To prevent scalding, a fitter can shorten a tap lever's 90° turn toward hot. This piece is the adjustable stop. The datum is the top of the valve housing's neck, 22 mm outside and 17 inside, which has two opposite notches, 120° long and 3.2 mm deep. Inside the neck a holder turns with the lever and stands 2.5 mm higher, with 24 splines between 15.4 and 16.6 mm across. A nut covers it all. Its 24 mm recess ends 6.3 mm above the datum, and from there a 21.4 mm bore leads up and out at 11.5 mm. The fitter takes off the handle, leaves the nut in place and the water on, and resets the piece through that bore; it must not come out. The stop takes 6 N·m, near water of 80 °C. Annual quantity: 20,000.

The ring must lift clear of the splines and yet stay under the nut. At 3.5 mm thick it can rise 6.3 − 3.5 = 2.8 mm, more than the splines' 2.5. At 23 mm across it can't pass the 21.4 mm bore.

I mould it in PPS-GF40, coloured red so that the fitter finds it. Its own splines are 0.1 mm shallower than the holder's, so it grips and doesn't creep up. Each spline changes the turn by 15°.

Two teeth, 30° wide and 3 mm deep, run in the notches: 120 − 30 leaves the full 90°. Two tabs, 6 mm high, reach into the nut's bore, where pliers can grip them.

Once set, these teeth are the only hot stop. I estimate 95 MPa in the ring beside them at 6 N·m. PPS-GF40 keeps about 140 MPa at 80 °C, 1.5 times as much, but the stress is only an estimate, so it has to be tested warm. PBT-GF30 has 130 MPa when cold but keeps only about 80 there: the stop could break and let the lever through to full hot. A single gate midway between the teeth puts the weld line midway on the far side, away from them.

The model, in FreeCAD:

```python
"""Limit ring, moulded in PPS-GF40, coloured red."""

from math import atan2, cos, degrees, radians, sin, tan
import FreeCAD as App
import Part
from FreeCAD import Vector

MOULD_PLAY = 0.3
DRAFT = 0.6
TURN = 90
JOURNAL_D = 17
STOP_ARC = 30
SPLINES = 24
SPLINE_D = (15.4, 16.6)
LIMIT_D, LIMIT_T, LIMIT_TOOTH_H = 23, 3.5, 3     # once set, the limit ring's two teeth are the lever's only hot stop
TAB_Y, TAB_W, TAB_T, TAB_H, SPLINE_GRIP = 9.2, 5, 1.6, 6, 0.1    # the limit ring grips the splines' tips, and is lifted by two tabs through the nut
STOP_START = -(TURN + STOP_ARC) / 2              # where the limit ring's tooth begins, and the housing's notch for it


def polar(r, angle, z=0):
    return Vector(r * cos(radians(angle)), r * sin(radians(angle)), z)


def sector(r0, r1, arc, start, z0, z1):
    """A ring sector that begins at the angle start."""
    middle, end = start + arc / 2, start + arc
    outline = Part.Wire([
        Part.makeLine(polar(r0, start, z0), polar(r1, start, z0)),
        Part.Arc(polar(r1, start, z0), polar(r1, middle, z0), polar(r1, end, z0)).toShape(),
        Part.makeLine(polar(r1, end, z0), polar(r0, end, z0)),
        Part.Arc(polar(r0, end, z0), polar(r0, middle, z0), polar(r0, start, z0)).toShape(),
    ])
    return Part.Face(outline).extrude(Vector(0, 0, z1 - z0))


def splines(height, grip=0):
    """The holder's star of splines, narrowing upwards; grip makes it that much shallower at tips and roots."""
    root, tip = (SPLINE_D[0] + grip) / 2, (SPLINE_D[1] - grip) / 2
    half = 180 / SPLINES
    inset = height * tan(radians(DRAFT))
    # angle between a flank and the tangent at its root
    lean = degrees(atan2(tip * cos(radians(half)) - root, tip * sin(radians(half))))
    top_tip = tip - inset / cos(radians(half + lean))

    points, rim, faces = [], [], []
    for k in range(SPLINES):
        angle = 2 * half * k
        foot = polar(root, angle)
        tip0, tip1 = polar(tip, angle - half), polar(tip, angle + half)
        top0, top1 = polar(top_tip, angle - half, height), polar(top_tip, angle + half, height)
        # the draft rounds the roots into slim cones
        foot0 = foot + polar(inset, angle + 180 + lean, height)
        foot1 = foot + polar(inset, angle + 180 - lean, height)

        points += [foot, tip1]
        rim += [
            Part.makeLine(top0, foot0),
            Part.Arc(foot0, polar(root - inset, angle, height), foot1).toShape(),
            Part.makeLine(foot1, top1),
        ]
        faces += [
            Part.Face(Part.makePolygon([tip0, foot, foot0, top0, tip0])),
            Part.makeLine(foot, foot1).revolve(foot, Vector(0, 0, 1), 2 * lean),
            Part.Face(Part.makePolygon([foot, tip1, top1, foot1, foot])),
        ]

    faces.append(Part.Face(Part.makePolygon(points + points[:1])))
    faces.append(Part.Face(Part.Wire(rim)))
    return Part.Solid(Part.Shell(faces))


ring = Part.makeCylinder(LIMIT_D / 2, LIMIT_T)
# the cutter runs on past the top face
ring = ring.cut(splines(LIMIT_T + 1, SPLINE_GRIP))

for start in (STOP_START, STOP_START + 180):
    ring = ring.fuse(
        sector((JOURNAL_D + MOULD_PLAY) / 2, LIMIT_D / 2, STOP_ARC, start, -LIMIT_TOOTH_H, 0)
    )

tab_inset = TAB_H * tan(radians(DRAFT))
for y in (-TAB_Y, TAB_Y):
    # a wedge narrows along y, so it is stood upright
    tab = Part.makeWedge(
        -TAB_W / 2, 0, -TAB_T / 2, -TAB_T / 2 + tab_inset, -TAB_W / 2 + tab_inset,
        TAB_W / 2, TAB_H, TAB_T / 2, TAB_T / 2 - tab_inset, TAB_W / 2 - tab_inset,
    )
    tab.rotate(Vector(0, 0, 0), Vector(1, 0, 0), 90)
    tab.translate(Vector(0, y, LIMIT_T))
    ring = ring.fuse(tab)

result = ring.removeSplitter()
Part.show(result)
```
